We need a seat for the rear bearing of a servo motor, to be cast into the hub of an aluminium end shield. The hub is 79 mm across outside. The bearing is a 6206: 62 mm outside, 16 mm wide. It must slide along its seat as the housing warms and grows, pushed by a wave spring behind it that is 52 mm inside, 61 mm outside and 3 mm high as fitted. The spring needs a face to bear on.

The bearing brings about 620 N radially, at up to 3000 rpm. The shield runs some 60 K above room temperature. The seat is finish-bored after casting, together with the shield's spigot. Quantity: 12,000 a year.

A bearing seat cut straight into aluminium would open by 62 x 11.5e-6 x 60 = 0.04 mm more than the bearing grows, and the outer ring would creep and wear it. A mild steel ring, turned from tube, grows with the bearing.

The bore is 62.02 mm, so the bearing floats without rattling. It is 19 mm deep: 16 for the bearing and 3 for the spring. A 1.5 mm lip with a 51 mm opening carries the spring's whole face.

Outside, the ring is 70 mm across, which leaves over 4 mm of aluminium round it in the hub. A groove 4 mm wide and 1 mm deep fills with metal during casting and locks the ring lengthwise. The mouth has a 0.5 mm chamfer to lead the bearing in.

The program draws the ring as finished. Turned to these sizes it would leave nothing to bore after casting, so it must go into the die with 0.5 mm of stock on the bore and on the lip's inner face (`stock = 0.5`): 61.02 mm in the bore, and a lip 2 mm thick. The mouth's chamfer is cut again with the finished bore.

The part in FreeCAD (millimetres):

```python
"""Rear seat ring."""

import FreeCAD as App
import Part
from FreeCAD import Vector

LEAD = 0.5  # lead-in chamfers
REAR_BEARING = (30, 62, 16)
SEAT_WALL = 4
SEAT_LIP = 1.5
SEAT_KEY = 4
WAVE_ROOM = 3
REAR_SEAT = (REAR_BEARING[1] + 0.02, REAR_BEARING[2] + WAVE_ROOM, 51)  # H7, the bearing's outer ring floats


def half_section(points):
    """A face through (radius, z) corners, to be revolved about z."""
    corners = [Vector(r, 0, z) for r, z in points]
    return Part.Face(Part.makePolygon(corners + corners[:1]))


def seat_outside(seat):
    """A seat ring's outer contour, from its back to its mouth; the casting keys into the groove."""
    r, length = round(seat[0]) / 2 + SEAT_WALL, seat[1] + SEAT_LIP
    a, b = (length - SEAT_KEY) / 2, (length + SEAT_KEY) / 2
    return [(r, 0), (r, a), (r - 1, a), (r - 1, b), (r, b), (r, length)]


def seat_inside(seat, stock=0):
    """Its inner contour, from the mouth to the shoulder's edge; with stock, as it goes into the die."""
    bore, depth, shoulder = seat
    r, length, floor = bore / 2 - stock, depth + SEAT_LIP, SEAT_LIP + stock
    return [(r + LEAD, length), (r, length - LEAD), (r, floor), (shoulder / 2, floor)]


seat = REAR_SEAT
stock = 0

profile = half_section([(seat[2] / 2, 0), *seat_outside(seat), *seat_inside(seat, stock)])
ring = profile.revolve(Vector(0, 0, 0), Vector(0, 0, 1), 360)

result = ring
Part.show(result)
```
